Behind a rotary actuator's 50 mm body this piece carries two adjustable stops round a turning lever; 3,000 a year. Depths count back from the body's rear face: the lever's arm sweeps 17.6 mm radius down to 12.6 mm, its 13.5 mm boss continues to 22.3 mm, and two stop blocks, 8 mm high and reaching 17.8 mm radius, are clamped from behind, through curved steel plates 1.5 mm thick that reach 17.6 mm radius, by M5 screws with heads 4.5 mm high at 14 mm radius, each free to move 66° either way from the first pocket or its opposite, with 3.5 kN and blows of 520 N. The body offers three pockets 8.5 mm wide and 5.5 mm deep, with M5 threads on a 43 mm circle for 32 mm screws with heads 7 mm wide and 4.5 mm high; a switch unit needs three M5 threads on the same circle, between those screws, and the room is 55 mm in diameter and 35 mm deep.

Two long curved slots are slow to mill 3,000 times, so I die cast the ring in A380. Fits, tabs and holes are machined, and it gets matt nickel.

A floor from 13 to 18 mm depth carries the blocks in front, and the plates and screws' heads behind. Its 16.5 mm hole passes the boss. With 2° of draft the slots run from 5.5 to 5.2 mm wide and still pass an M5 screw. The 36 mm bore guides the blocks' backs, and a length of 24.5 mm sinks all the heads.

Three tabs, 8.2 mm wide and 5.3 mm long, centre the ring and set its angle. They end 0.2 mm short of the pocket floors, so the ring seats on its face. The screw heads sink into 5.5 mm deep counterbores, and notches between them hold the switch unit's threads.

The wall is 7 mm thick. Six cored hollows between the screws, 11 mm deep, keep it from casting as a heavy lump.

The model, in FreeCAD:

```python
"""Stopper ring. z = 0 is the face that meets the body; depths from it run toward -Z, and the tabs stand toward +Z."""

import FreeCAD as App
import Part
from FreeCAD import Vector
from math import radians, sin, tan

EDGE = 0.2  # broken edges
LEAD = 0.3  # lead-in chamfers
M2_5, M4, M5 = 2.5, 4, 5
PITCH = {M2_5: 0.45, M4: 0.7, M5: 0.8}
CLEARANCE_HOLE = {M2_5: 2.8, M4: 4.3, M5: 5.3}
BODY_D = 50
BOLT_R = 21.5  # bolt circle 43
BOLTS = 3
MOUNT_ANGLE = 0  # first of the M5 mounting threads, of the tabs and of the ring screws
TIE_ANGLE = 60  # first of the body screws and of the rim's notches
POCKET_DEPTH = 5.5
POCKET_R = 22  # to the centres of the round ends of pockets and tabs
RING_L = 24.5
RING_BORE = 36
FLOOR_TOP, FLOOR_UNDER = 18, 13  # from the body
FLOOR_FILLET = 0.4
FLOOR_HOLE_D = 16.5
SLOT_R, SLOT_W, SLOT_ARC = 14, 5.6, 132  # cast openings are sized at their mouths
NOTCH_W, NOTCH_DEPTH = 9, 5.5
NOTCH_THREAD_DEPTH = 8  # M5, for the switch unit or for mounting
COUNTERBORE_D = 9.2
TAB_W, TAB_L = 8.2, 5.3
HOLLOW_W, HOLLOW_ARC, HOLLOW_DEPTH = 3.6, 22, 11  # cored between the screws
CAST_DRAFT, CAST_FILLET = 2, 0.8

ORIGIN, AXIS = Vector(0, 0, 0), Vector(0, 0, 1)


def drilled_depth(d, depth):
    """The tap drill's full diameter goes two pitches past the thread."""
    return depth + 2 * PITCH[d]


def point_length(d, angle=140):
    return d / 2 / tan(radians(angle / 2))


def polar(shape, count, start=0):
    """Copies of a shape, evenly spaced about Z."""
    return [shape.rotated(ORIGIN, AXIS, start + i * 360 / count) for i in range(count)]


def half_section(points):
    """A face with (radius, z) corners, to be revolved about Z; a third number rounds that corner (any but the first)."""
    edges = []
    last = Vector(points[0][0], 0, points[0][1])
    for before, point, after in zip(points, points[1:] + points[:1], points[2:] + points[:2]):
        corner = Vector(point[0], 0, point[1])
        radius = point[2] if len(point) == 3 else 0
        if radius:
            back = (Vector(before[0], 0, before[1]) - corner).normalize()
            ahead = (Vector(after[0], 0, after[1]) - corner).normalize()
            half = back.getAngle(ahead) / 2
            start = corner + back * (radius / tan(half))
            end = corner + ahead * (radius / tan(half))
            middle = corner + (back + ahead).normalize() * (radius / sin(half) - radius)
            edges.append(Part.LineSegment(last, start).toShape())
            edges.append(Part.Arc(start, middle, end).toShape())
            last = end
        else:
            edges.append(Part.LineSegment(last, corner).toShape())
            last = corner
    return Part.Face(Part.Wire(edges))


def tapped_hole(d, depth, mouth=EDGE):
    """The room of a blind thread from z = 0 down, with its chamfered mouth and the tap drill's end."""
    core, end = d - PITCH[d], drilled_depth(d, depth)
    sink = [(d / 2 + mouth, 0)] if mouth else []
    section = half_section([(0, 0), *sink, (d / 2, -mouth), (d / 2, -depth), (core / 2, -depth), (core / 2, -end), (0, -end - point_length(core))])
    return section.revolve(ORIGIN, AXIS, 360)


def curved_slot(radius, width, arc, mouth, end, rounding=0):
    """A drafted slot with round ends, on a circle about the axis and centred on +X. It narrows from z = mouth to z = end, where its edges can be rounded."""
    wide = width / 2
    narrow = wide - abs(end - mouth) * tan(radians(CAST_DRAFT))
    section = half_section([(radius - wide, mouth), (radius + wide, mouth), (radius + narrow, end, rounding), (radius - narrow, end, rounding)])
    middle = section.revolve(ORIGIN, AXIS, arc).rotated(ORIGIN, AXIS, -arc / 2)
    cap = half_section([(0, mouth), (wide, mouth), (narrow, end, rounding), (0, end)]).revolve(ORIGIN, AXIS, 180)
    out = Vector(radius, 0, 0)
    left = cap.translated(out).rotated(ORIGIN, AXIS, arc / 2)
    right = cap.rotated(ORIGIN, AXIS, 180).translated(out).rotated(ORIGIN, AXIS, -arc / 2)
    return middle.multiFuse([left, right]).removeSplitter()


def ring_cores(past=1):
    """What the die forms in the stopper ring and no tool cuts: two slots, six hollows and three notches. Each runs past the finished faces."""
    slot = curved_slot(SLOT_R, SLOT_W, SLOT_ARC, -FLOOR_TOP - past, -FLOOR_UNDER + past)
    hollow = curved_slot(BOLT_R, HOLLOW_W, HOLLOW_ARC, past, -HOLLOW_DEPTH, CAST_FILLET)
    length = BODY_D - RING_BORE
    x, low, high = BOLT_R - length / 2, -RING_L - past, NOTCH_DEPTH - RING_L
    wide = NOTCH_W / 2
    narrow = wide - (high - low) * tan(radians(CAST_DRAFT))
    profile = Part.makePolygon([Vector(x, -wide, low), Vector(x, wide, low), Vector(x, narrow, high), Vector(x, -narrow, high), Vector(x, -wide, low)])
    notch = Part.Face(profile).extrude(Vector(length, 0, 0))
    return polar(notch, BOLTS, TIE_ANGLE) + polar(slot, 2) + polar(hollow, 2 * BOLTS, (MOUNT_ANGLE + TIE_ANGLE) / 2)


def recess_profile():
    """(radius, z) from the ring's rim, across its floor and through the floor's hole."""
    bore, hole = RING_BORE / 2, FLOOR_HOLE_D / 2
    return [(bore + EDGE, -RING_L), (bore, EDGE - RING_L), (bore, -FLOOR_TOP, FLOOR_FILLET), (hole + LEAD, -FLOOR_TOP), (hole, LEAD - FLOOR_TOP), (hole, -FLOOR_UNDER - LEAD)]


r, bore, hole, seat = BODY_D / 2, RING_BORE / 2, FLOOR_HOLE_D / 2, NOTCH_DEPTH - RING_L
cores, thread = ring_cores(), tapped_hole(M5, NOTCH_THREAD_DEPTH)

# Three tabs centre and clock the ring in the body's pockets
w = TAB_W / 2
a, b = Vector(POCKET_R, w, 0), Vector(POCKET_R, -w, 0)
c, d = Vector(POCKET_R + TAB_W, -w, 0), Vector(POCKET_R + TAB_W, w, 0)
outline = Part.Wire([
    Part.Arc(a, Vector(POCKET_R - w, 0, 0), b).toShape(),
    Part.LineSegment(b, c).toShape(),
    Part.LineSegment(c, d).toShape(),
    Part.LineSegment(d, a).toShape(),
])
tab = Part.Face(outline).extrude(Vector(0, 0, TAB_L))
tab = tab.makeChamfer(LEAD, [e for e in tab.Edges if e.CenterOfMass.z > TAB_L - 0.01])
band = half_section([(bore, 0), (r, 0), (r, POCKET_DEPTH), (bore, POCKET_DEPTH)]).revolve(ORIGIN, AXIS, 360)
tabs = [t.common(band) for t in polar(tab, BOLTS, MOUNT_ANGLE)]

ring = half_section([(r, 0), (r, EDGE - RING_L), (r - EDGE, -RING_L), *recess_profile(), (hole + LEAD, -FLOOR_UNDER), (bore, -FLOOR_UNDER), (bore, 0)]).revolve(ORIGIN, AXIS, 360)
ring = ring.multiFuse(tabs).removeSplitter()
ring = ring.cut(cores).removeSplitter()

counterbore = Part.makeCylinder(COUNTERBORE_D / 2, NOTCH_DEPTH, Vector(BOLT_R, 0, -RING_L))
clearance = Part.makeCylinder(CLEARANCE_HOLE[M5] / 2, RING_L + TAB_L + 2, Vector(BOLT_R, 0, -RING_L - 1))
thread = thread.rotated(ORIGIN, Vector(1, 0, 0), 180).translated(Vector(BOLT_R, 0, seat))
ring = ring.cut(polar(counterbore, BOLTS, MOUNT_ANGLE))
ring = ring.cut(polar(clearance, BOLTS, MOUNT_ANGLE))
ring = ring.cut(polar(thread, BOLTS, TIE_ANGLE))

result = ring.removeSplitter()
Part.show(result)
```
